- Shields a mower's spinning blades and travels up and down with them.
- Datum: flat foot of the motor carrier, on the spindle axis; z up, angles from straight ahead.
- Fixing: three M4 holes at radius 24.5 mm, at 60, 180 and 300°. Three screw heads, 7.6 mm wide and 2.2 high, stand between them on the same radius.
- Blades: tips at radius 110, underside at z −21. The disc below has its top at z −10.5. Its hub flange, radius 17, reaches up to z −8.5; keep grass off the shaft there.
- A bellows lip must be clamped against the foot, leaving 1.4 mm, from radius 29.6 outward. Its sealing bead is at radius 31 and needs even pressure.
- A fixed wall surrounds everything at radius 123.
- Standing grass enters from the front. Reach at most 8 mm below the blades.
- Stones, wet clippings; 20,000 a year.

Polypropylene takes stone hits without cracking, and wet grass hardly sticks to it. One moulding makes roof and skirt, 2.5 mm thick, with twelve radial ribs under the roof.

The skirt's outer radius is 119 mm. That leaves 4 mm to the fixed wall outside and about 6 mm to the blade tips inside. At the sides and rear its hem hangs 5 mm below the blades. At the front it is cut away to 13 mm above them, or it would flatten the grass before the blades reach it. The ends of the skirt are ramps, so they ride over tufts. This open front is the part's weak spot for safety and has to be proved with test probes.

A raised middle seats on the carrier's foot, with holes that clear the three screw heads. Next to it the roof lies 1.4 mm lower and clamps the bellows. Between the screws the roof would bend away, so a round rib 5.6 mm deep runs right under the bead.

A collar round the hub flange overlaps it by 1.5 mm and keeps grass from winding in.

CAD program (FreeCAD, mm):

```python
"""Blade guard. X points forward; z counts from the ground with the cutter fully raised, so the carrier's foot, the brief's datum, lies at z = 111."""

import math

import FreeCAD as App
import Part
from FreeCAD import Vector

THIN = 2.5  # wall of roof and skirt
DRAFT = 1


def polar(radius, angle):
    return radius * math.cos(math.radians(angle)), radius * math.sin(math.radians(angle))


def slope(angle):
    return math.tan(math.radians(angle))


def pins(d, root, tip, spots):
    """Upright core pins, d across at height tip, that widen downward to height root."""
    wide = d / 2 + (tip - root) * slope(DRAFT)
    return [Part.makeCone(wide, d / 2, tip - root, Vector(x, y, root)) for x, y in spots]


def oblong(x0, x1, y0, y1, z):
    return Part.makePolygon([Vector(x1, y0, z), Vector(x1, y1, z), Vector(x0, y1, z), Vector(x0, y0, z), Vector(x1, y0, z)])


def rib(x0, x1, thick, root, tip):
    """An upright rib along X from x0 to x1, so thick at height tip."""
    extra = abs(tip - root) * slope(0.6)
    wide = thick / 2 + extra
    return Part.makeLoft([oblong(x0 - extra, x1 + extra, -wide, wide, root), oblong(x0, x1, -thick / 2, thick / 2, tip)], True, True)


def across(profile, half=300.0):
    """A side profile (x, z), run through the whole width."""
    points = [Vector(x, -half, z) for x, z in profile]
    return Part.Face(Part.makePolygon(points + points[:1])).extrude(Vector(0, 2 * half, 0))


def turned(profile):
    """A profile (r, z), revolved about Z."""
    points = [Vector(r, 0, z) for r, z in profile]
    return Part.Face(Part.makePolygon(points + points[:1])).revolve(Vector(0, 0, 0), Vector(0, 0, 1), 360)


CUT_HIGH = 90
CUP_FOOT = 111
MOTOR_SCREWS, GUARD_SCREWS = ([polar(24.5, a) for a in range(start, 360, 120)] for start in (0, 60))
GUARD_R, GUARD_TOP, GUARD_HEM = 119, 109.6, CUT_HIGH - 5  # at the sides and the rear its skirt reaches below the blades
GUARD_MOUTH, GUARD_RAMP = 103, (46, 76)  # the front is open to this height for the standing grass; the skirt's ends are ramps
LIP_R = 29.6
BEAD_R = 31
HOOP_ROOT, HOOP_TIP, HOOP_FOOT = 1.9, 1.6, 101.5  # the guard's round rib, which backs that bead between the screws


def ridge(radius, wide, narrow, root, tip):
    """The section of a round rib, so wide at height root and so narrow at height tip."""
    return [(radius - wide / 2, root), (radius - narrow / 2, tip), (radius + narrow / 2, tip), (radius + wide / 2, root)]


under, r = GUARD_TOP - THIN, GUARD_R
guard = turned([
    (18, CUP_FOOT), (LIP_R - 0.4, CUP_FOOT), (LIP_R - 0.3, GUARD_TOP), (r - 8, GUARD_TOP),
    (r - 1, GUARD_TOP - 5), (r, GUARD_HEM), (r - THIN, GUARD_HEM), (r - 1 - THIN, under - 3.7),
    (r - 8.8, under), (20.2, under), (19.9, 101), (18.3, 101),
])
hoop = turned(ridge(BEAD_R, HOOP_ROOT, HOOP_TIP, under + 0.5, HOOP_FOOT))
spoke = rib(36, r - 6, 1.5, under + 0.5, under - 3)
spokes = [spoke.rotated(Vector(0, 0, 0), Vector(0, 0, 1), angle) for angle in range(15, 360, 30)]
guard = guard.multiFuse([hoop] + spokes).removeSplitter()

guard = guard.cut(across([(GUARD_RAMP[0], GUARD_HEM - 1), (GUARD_RAMP[1], GUARD_MOUTH), (r + 1, GUARD_MOUTH), (r + 1, GUARD_HEM - 1)]))
for pin in pins(4.3, under - 1, CUP_FOOT + 1, GUARD_SCREWS) + pins(8.2, 100, CUP_FOOT + 1, MOTOR_SCREWS):
    guard = guard.cut(pin)

result = guard.removeSplitter()
Part.show(result)
```
